- Cover of the battery box under a cargo drone: roof and both side walls.
- Datum: middle of the base plate's top; x across, y toward the tail, z up.
- Base plate: M3 screws from below at (±80.5, ±104).
- Battery cradle: its feet lie above the hood's fixing, held by M3 screws at (±80.5, ±45); its walls reach x = ±67.5.
- End panels: inner faces at y = ±115.5, with top flanges reaching z = 118.4 under the roof.
- Packs inside reach z = 98. A fuse holder hangs from the roof on M3 screws at (26, 34) and (50, 34).
- 8 mm leads with lugs leave through 18 mm grommets for 1.5 mm panels: wall on the +x side at y = 34, z = 104; roof at (73, -13).
- Room: fuselage at z = 150, legs at x = ±107.
- Rain, knocks; 1,000 a year.

At 1,000 a year a bent sheet needs no die. I choose 5052-H32, which bends without cracking, cut by laser and powder coated. It is 1.5 mm thick, as the grommets need.

One strip makes roof and walls, so there is no seam above the packs. It is 178 mm wide, 120.5 mm high and 230.6 mm long, which leaves 0.2 mm to each end panel. The roof's underside at 119 mm clears their flanges by 0.6 mm while all is bare. The panels are coated too, and powder adds some 0.07 mm to each face, 0.14 mm in all, which leaves 0.46 mm for the brake's error. A hood 120 mm high would clear the flanges by only 0.1 mm bare, and so bind on them once coated. The same powder cuts the 0.2 mm at each end to 0.06 mm. That will do, as the panels go on after the hood and their 3.4 mm holes for M3 screws let them sit a little further out.

The feet turn inward by 14 mm. The cradle's feet then lie on them, and one row of screws on each side, from below, holds both. Four 4.2 mm holes take clinch nuts for the hood's own screws, so nobody has to reach inside with a spanner. The four cradle holes are plain, 3.4 mm.

The feet are bent first, while the brake can still reach them. All holes, including both 18 mm lead ports, are cut flat.

The model, in FreeCAD:

```python
"""Box hood."""

import FreeCAD as App
import Part
from FreeCAD import Vector

M3_CLEAR = 3.4
GROMMETS = ((88, 13), (73, -13), (-100, 0))  # holes in the fuselage's floor; the roof port lies under the second, the minus lead's
GROMMET_HOLE = 18
LEG_Y = 62
PLUG_AT = (-19, -36)
MAIN_PITCH = 16  # between the poles of the plug on the leg; the wall port is in line with one of them
BOX_W, BOX_H, BOX_L, BOX_T, BOX_BEND = 178, 120.5, 234, 1.5, 1.5  # the height leaves 0.6 over the end panels' flanges, for powder and the brake's error
BOX_FLANGE = 14
HOOD_SCREW_X, HOOD_SCREW_Y, CRADLE_SCREW_Y = 80.5, 104, 45
LEAD_Z = 104  # the battery leads leave by the +x wall and the roof, through grommets that pass their lugs
SIDE_PORT, ROOF_PORT = (LEG_Y + PLUG_AT[1] + MAIN_PITCH / 2, LEAD_Z), GROMMETS[1]
FUSE_AT = (38, SIDE_PORT[0])
UNDER_SCREW = 12
SIDES = (-1, 1)


def rounded_box(width, length, height, z, radius):
    """A box centred in x and y, with its edges along y rounded."""
    box = Part.makeBox(width, length, height, Vector(-width / 2, -length / 2, z))
    return box.makeFillet(radius, [e for e in box.Edges if e.BoundBox.YLength > length / 2])


HOOD_SCREWS, CRADLE_SCREWS = ([(side * HOOD_SCREW_X, end * y) for side in SIDES for end in SIDES] for y in (HOOD_SCREW_Y, CRADLE_SCREW_Y))
CLINCH_HOLE = 4.2
HOOD_L = BOX_L - 2 * BOX_T - 0.4
FUSE_SCREWS = [(FUSE_AT[0] + side * UNDER_SCREW, FUSE_AT[1]) for side in SIDES]
LEAD_PORTS = [(Vector(BOX_W / 2, *SIDE_PORT), Vector(-1, 0, 0)), (Vector(*ROOF_PORT, BOX_H), Vector(0, 0, -1))]

# folded sheet, open between the flanges
hood = rounded_box(BOX_W, HOOD_L, BOX_H, 0, BOX_BEND + BOX_T)
hood = hood.cut(rounded_box(BOX_W - 2 * BOX_T, HOOD_L, BOX_H - 2 * BOX_T, BOX_T, BOX_BEND))
opening = BOX_W - 2 * BOX_FLANGE
hood = hood.cut(Part.makeBox(opening, HOOD_L, 2 * BOX_T, Vector(-opening / 2, -HOOD_L / 2, 0)))

holes = [Part.makeCylinder(CLINCH_HOLE / 2, BOX_T, Vector(x, y, 0)) for x, y in HOOD_SCREWS]
holes += [Part.makeCylinder(M3_CLEAR / 2, BOX_T, Vector(x, y, 0)) for x, y in CRADLE_SCREWS]
holes += [Part.makeCylinder(GROMMET_HOLE / 2, BOX_T, point, direction) for point, direction in LEAD_PORTS]
holes += [Part.makeCylinder(M3_CLEAR / 2, BOX_T, Vector(x, y, BOX_H - BOX_T)) for x, y in FUSE_SCREWS]

result = hood.cut(holes).removeSplitter()
Part.show(result)
```
